A toy robot wears a see-through teal shield on its chest, which a child pulls off and puts back. Sizes are in mm from the wheel axle, y to the rear, z up, x from the middle.
- It sits on the torso's flat front at y -13, which is 34 wide and runs from z 9 to 54.5.
- Two round pins, 4.44 across, stand 4 out of that face at x ±9.8, z 38.4. They should stay in the shield when it is pulled off.
- Two lugs stand out of the torso below, within 6.7 of the middle and up to z 17. They must stay free.
- The arms swing on both sides: keep within 24 of the middle.
- The head above nods forward at least 40° before its jaw may touch the shield.
- Dry indoor and outdoor play; 200,000 a year.

See-through and knocked about by children points to clear polycarbonate. The shield is a shell with 1.2 mm walls, open toward the torso, so it is injection moulded with a straight pull and parted on its rim.

Two tubes, 7.6 mm across, reach back to the torso's face. Each has a hexagonal bore of 4.4 mm across flats for a 4.44 mm pin: the pin touches only the six flats, which grips it without splitting the tube. A well behind each bore, 2.8 mm wide and 3.6 mm deep, takes the stub of the pin's gate and leaves 1.2 mm of front. The stub alone needs only 0.6 mm, but each tube would then be solid from there to the front, 4.2 mm thick against the walls' 1.2, and the clear front would show sink marks or voids. The pin stops on the shoulder round the well, so the ring there is still about 2.5 mm thick: look for sink on the first mouldings.

The foot is notched 7.6 mm to each side of the middle and up to z 17.8, which clears the lugs. The front bulges 8.8 mm from the torso. A raised shield stands 1 mm proud of the flanks, and its sides taper by 4°, so it leaves the mould easily. Outer edges are rounded by 0.9 mm.

The model, in build123d:

```python
"""Chest."""

import math
from build123d import *

WALL = 1.2
CORE_DRAFT = 0.6  # posts, ribs and bores
BLEND = 0.6
LEAD_IN = 0.3
GATE_ROOM = 0.6  # left beside a hidden gate for its vestige
LAND = 2.9
SOCKET = 4.4  # round, or across the flats of a hexagon
FRONT_Y = -13
TOP_REAR = (25, 52.2)
BACK_KNEE = (43, 9.5)
FRONT_KNEE, FRONT_FOOT = (FRONT_Y, 9), (-8.5, -11)
COVER_PIN_X, CHEST_PIN_Z, BUMPER_PIN_Z, BACK_PIN_Z = 9.8, 38.4, -2, 36
PIN_IN_CASE = 4.0
PIN_LENGTH = 8.0
CHEST_FLANKS = [(21.8, 48), (22.2, 41.5), (21.7, 32), (20.3, 23), (17.4, 13), (9.8, 13), (7.6, 17.8)]
CHEST_SHIELD = [(6.6, 50.4), (12.5, 55.6), (21.5, 55.6), (23.4, 52), (23.8, 43.8), (16.8, 42.2), (12.9, 39.2), (11.7, 27.8), (9.6, 20.6)]  # the part that stands proud
CHEST_CURVE = [(-15.4, 11), (-19.4, 20.5), (-21.4, 33), (-21.8, 44), (-20, 53)]
CHEST_BROW, CHEST_STEP, CHEST_TAPER, CHEST_EDGE = (-15.6, 56.4), 1.0, 4, 0.9
COVER_TUBE = 7.6
CHEST_WELL = 3.6  # cores the tubes beyond the pins, so that the clear front doesn't sink
CUT, KEEP = Mode.SUBTRACT, Mode.INTERSECT


def tan(degrees):
    return math.tan(math.radians(degrees))


def polar(r, degrees, about=(0, 0)):
    return about[0] + r * math.cos(math.radians(degrees)), about[1] + r * math.sin(math.radians(degrees))


def on_line(a, b, z):
    """The y at height z of the line through two (y, z) places."""
    return a[0] + (b[0] - a[0]) * (z - a[1]) / (b[1] - a[1])


COVER_PINS = [(FRONT_Y, CHEST_PIN_Z, -1), (on_line(FRONT_KNEE, FRONT_FOOT, BUMPER_PIN_Z), BUMPER_PIN_Z, -1), (on_line(TOP_REAR, BACK_KNEE, BACK_PIN_Z), BACK_PIN_Z, 1)]


def level(z, x=0, y=0, way=1):
    """A plane across z that looks up or down."""
    return Plane((x, y, z), (1, 0, 0), (0, 0, way))


def side(x, y=0, z=0, way=1, turn=0):
    """A plane across x; looking to +x, its sketch is (y, z)."""
    return Plane((x, y, z), (0, *polar(1, turn)), (way, 0, 0))


def facing(y, x=0, z=0, way=-1):
    """A plane across y, whose sketch is (x, z) but for the sign of x."""
    return Plane((x, y, z), (-way, 0, 0), (0, way, 0))


def outline(corners, radius=0):
    """A polygon; a third number rounds that corner, radius the others."""
    with BuildSketch() as sketch:
        Polygon(*[c[:2] for c in corners], align=None)
        for c in corners:
            if r := c[2] if len(c) > 2 else radius:
                fillet(sketch.vertices().sort_by_distance((*c[:2], 0))[0], r)
    return sketch.sketch


def symmetric(half):
    return [*half, *[(-c[0], *c[1:]) for c in reversed(half)]]


def hexagon(flats, turn=0):
    return outline([polar(flats / math.sqrt(3), turn + 60 * k) for k in range(6)])


def prism(sketch, plane, length, draft=0, mode=Mode.ADD, radius=0):
    """Extrudes a sketch from a plane, narrowing by the draft; a negative length goes behind the plane, and a radius rounds the far end."""
    solid = Solid.extrude(sketch.face(), (0, 0, length))
    if draft:
        walls = [f for f in solid.faces() if abs(f.normal_at().Z) < 0.5]
        solid = solid.draft(walls, level(0, way=math.copysign(1, length)), draft)
    if radius:
        solid = solid.fillet(radius, solid.faces().sort_by(Axis.Z, reverse=length < 0)[-1].edges())
    add(plane * solid, mode=mode)


def across(sketch, half, mode=Mode.ADD):
    """A (y, z) profile, extruded to both sides."""
    prism(sketch, side(-half), 2 * half, mode=mode)


def turned(profile, plane=Plane.XY, mode=Mode.ADD):
    """Revolves (r, z) corners about the plane's normal."""
    return revolve(plane.location * (Plane.XZ * outline(profile)), Axis(plane.origin, plane.z_dir), mode=mode)


def post(plane, tip, length, mode=Mode.ADD):
    """A drafted round post that stands on the plane; tip is its diameter at the free end."""
    return turned([(0, 0), (tip / 2 + length * tan(CORE_DRAFT), 0), (tip / 2, length), (0, length)], plane, mode)


def landed(sketch, plane, length, mode=Mode.ADD, land=LAND, draft=CORE_DRAFT):
    """Extrudes a peg or socket of any section."""
    land = math.copysign(land, length)
    prism(sketch, plane, land, mode=mode)
    prism(sketch, plane.offset(land), length - land, draft, mode)


def hex_bore(plane, flats, depth, turn=0):
    """A hexagonal socket behind the plane, with a lead-in."""
    landed(hexagon(flats, turn), plane, -depth, CUT)
    prism(hexagon(flats + 2 * LEAD_IN, turn), plane, -LEAD_IN, 45, CUT)


def well(plane, floor, depth, mode=CUT):
    """A drafted pocket behind the plane; floor is its diameter at the bottom."""
    post(plane.reverse(), floor, depth, mode)


def end_edges(builder, axis, which=-1):
    return builder.faces().sort_by(axis)[which].outer_wire().edges()


def cover_tubes(y, z, way, reach):
    """The two tubes by which a cover sits on its connector pins."""
    for x in (-COVER_PIN_X, COVER_PIN_X):
        post(facing(y + way * reach, x, z, -way), COVER_TUBE, reach + 2, CUT)


def cover_bores(y, z, way, room=GATE_ROOM):
    for x in (-COVER_PIN_X, COVER_PIN_X):
        hex_bore(mouth := facing(y, x, z, -way), SOCKET, PIN_LENGTH - PIN_IN_CASE)
        well(mouth.offset(PIN_IN_CASE - PIN_LENGTH), SOCKET - 2 * LEAD_IN - 1, room)  # for the pin's gate
        prism(hexagon(SOCKET + 2 * LEAD_IN), mouth, 3, -CORE_DRAFT, CUT)


def inset_by(sketch, amount):
    with BuildSketch() as smaller:
        add(sketch)
        if amount:
            offset(amount=-amount, kind=Kind.INTERSECTION)
    return smaller.sketch


def chest_slab(corners, step, inset):
    """Part of the chest with its curved front, set back by a step and shrunk by an inset."""
    back, drop = step + inset, inset / 2
    curve, brow = [(y + back, z - drop * (z > CHEST_PIN_Z)) for y, z in CHEST_CURVE], CHEST_BROW[1] - drop
    with BuildPart() as slab:
        with BuildSketch(mode=Mode.PRIVATE) as profile:
            with BuildLine():
                Spline(*curve)
                Polyline(curve[-1], (CHEST_BROW[0] + back, brow), (0, brow), (0, curve[0][1]), curve[0])
            make_face()
            fillet(profile.vertices().sort_by_distance((*curve[-1], 0))[0], 3 - inset)
        across(profile.sketch, 32)
        prism(inset_by(outline(symmetric(corners), 2.5), inset), facing(FRONT_Y), 10, CHEST_TAPER, KEEP)
        rim = end_edges(slab, Axis.Y)
        walls = [f for f in slab.faces().sort_by(Axis.Y)[:-1] if any(e in rim for e in f.edges())]
        fillet([e for f in walls for e in f.edges() if e not in rim and sum(e in g.edges() for g in walls) == 1], BLEND if inset else CHEST_EDGE)
    return slab.part


def chest_body(inset):
    with BuildPart() as body:
        add(chest_slab(CHEST_SHIELD, 0, inset))
        add(chest_slab(CHEST_FLANKS, CHEST_STEP, inset))
    return body.part


with BuildPart() as chest:
    add(chest_body(0))
    with BuildPart(mode=CUT):
        add(chest_body(WALL))
        cover_tubes(*COVER_PINS[0], 10)
    cover_bores(*COVER_PINS[0], CHEST_WELL)

result = chest.part
```
